In a breaker's magnetic release, this stud sets how far the armature stands off when at rest. It also helps to hold the release together, through a stack 5.5 mm thick with 2.6 mm holes. From the stack's front face, the armature's far side must stop at 8.1 mm. The armature is 1.5 mm thick and has a 5 mm hole round the stud.

A spring of 5.3 mm bore surrounds the stud and pushes the armature outward with about 1 N. On a fault the armature swings 3.4 mm toward the stack, and its hole shifts up to 0.5 mm sideways. The armature's pivot pin has 0.05 mm of play all round, and the armature can slide 0.75 mm each way along it. The magnetic field must not hold the armature at its rest position. The stack runs near 105 °C. The stud goes in last, through spring and armature. Two per breaker make 60,000 a year.

One headed stud can clamp the stack, guide the spring and stop the armature. It is brass, because a steel head would carry flux and hold the armature back. The 6.5 mm head can't pass the 5 mm hole, and its underside sits 8.1 mm from the shoulder. The rest gap thus comes from one length made in the header, not from adjustment.

The body is 3.5 mm in diameter. That leaves 0.75 mm all round in the armature's hole, which shifts up to 0.5 mm, and the spring fits over it freely. A 3.8 mm body would clear the shifted hole by only 0.1 mm, which is too little: the tail's play in the stack and the armature's on its pivot pin, 0.05 mm each, can use it up, and the armature may then rub on the body at the end of its swing. At 3.5 mm, over 0.1 mm is left after the shift and both plays. But an armature that has slid over 0.4 mm along its pin can still touch the body. A 0.5 mm brass washer on the pin, between armature and stack on each side, must keep the slide to 0.25 mm. Square to the 0.6 mm of shift and plays, that makes √(0.6² + 0.25²) = 0.65 mm, within the 0.75 mm. The shoulder seats on the stack. A 2.5 mm tail passes through and is riveted to a flat head 3.9 mm wide and 0.8 mm high. The head is upset and the tail extruded from wire, so nothing is turned.

The model, in OpenSCAD:

```openscad
// Gap stud. Rivets the release together and guides the bias spring; its head is the armature's back stop. Brass, so that no field clings to it.

$fn = 96;
eps = 0.01;

HEATER_T = 2;
HEATER_X = -56;
BIMETAL_T = 1;
BIMETAL_X = HEATER_X + HEATER_T / 2;
RIVET_HOLE = 2.6;
GAP_STUD_D = 3.5;  // clears the armature's hole to the end of its swing, if washers keep the armature from sliding along its pin
SHIM_T = 0.5;
YOKE_T = 2;
RIVET_L = BIMETAL_T + HEATER_T + SHIM_T + YOKE_T;
ARMATURE = [-51.2, 52];
ARMATURE_T = 1.5;
ARMATURE_OFF = 3.8;
PLAY = 0.1;
HEAD_H = 0.8;

// A rivet's tail through a sheet, from z = 0 down: with its flat head, or as long as the head's metal needs.
module tail(hole, grip, riveted) {
    d = hole - PLAY;
    length = grip + (riveted ? HEAD_H : HEAD_H * pow(1.5 * hole / d, 2));
    translate([0, 0, -length]) {
        cylinder(d = d, h = length + eps);
        if (riveted)
            cylinder(d = 1.5 * hole, h = HEAD_H);
    }
}

riveted = true;

reach = ARMATURE[0] + ARMATURE_OFF + ARMATURE_T - BIMETAL_X - BIMETAL_T;

union() {
    tail(RIVET_HOLE, RIVET_L, riveted);
    cylinder(d = GAP_STUD_D, h = reach + eps);
    translate([0, 0, reach])
        cylinder(d = 6.5, h = 1);
}
```
